- Fixed counter-face of a small spring-applied brake: a friction disc is pressed against it.
- Datum: the friction face. The disc touches it between 28 and 35.5 mm diameter, with 40 N and half of 0.44 N m.
- The disc's turning collar, 27 mm across, rises 0.4 mm past the datum through the middle.
- Support: three spacers, 4.4 mm across, ending at the datum on a 41 mm circle at 60°, 180° and 300°. An M2 screw passes through each from above.
- Room: a housing bore of 48 mm around it; a turning flange, 36 mm across, 2.25 mm above the datum.
- The brake's air gap is only 0.15 mm, so the face must be flat.
- Annual quantity 1,500; dry surroundings.

Flatness decides this part, since a warped face would eat into a 0.15 mm air gap. The load is light: 40 N over three supports is 13 N each, acting about 4.6 mm inside the screw circle.

A ring laser cut from mild steel and ground on both faces does the job, with nickel plating against rust. Grinding asks for two plain faces, so there are no steps or bosses.

At 1.5 mm thick it leaves 0.75 mm to the flange turning above. The bore is 28 mm: it gives the lining its full width and clears the disc's collar by 0.5 mm. The outside is 46.5 mm, which leaves 1.55 mm of metal beyond the 2.4 mm screw holes and 0.75 mm to the housing. The screws pull the plate onto the spacers, so its thickness does not affect the air gap.

CAD program (FreeCAD, mm):

```python
"""Brake plate."""

import math
import FreeCAD as App
import Part
from FreeCAD import Vector

M2 = 2
CLEAR = {M2: 2.4}
BRAKE_D = 46
BRAKE_PCD = 41
PLATE_ANGLES = range(60, 360, 120)
PLATE_T = 1.5
PLATE_BORE = 28


def polar(r, angle):
    return r * math.cos(math.radians(angle)), r * math.sin(math.radians(angle))


def on_circle(d, angles, z=0):
    return [Vector(*polar(d / 2, a), z) for a in angles]


plate = Part.makeCylinder((BRAKE_D + 0.5) / 2, PLATE_T)
plate = plate.cut(Part.makeCylinder(PLATE_BORE / 2, PLATE_T))
for p in on_circle(BRAKE_PCD, PLATE_ANGLES):
    plate = plate.cut(Part.makeCylinder(CLEAR[M2] / 2, PLATE_T, p))

result = plate
Part.show(result)
```
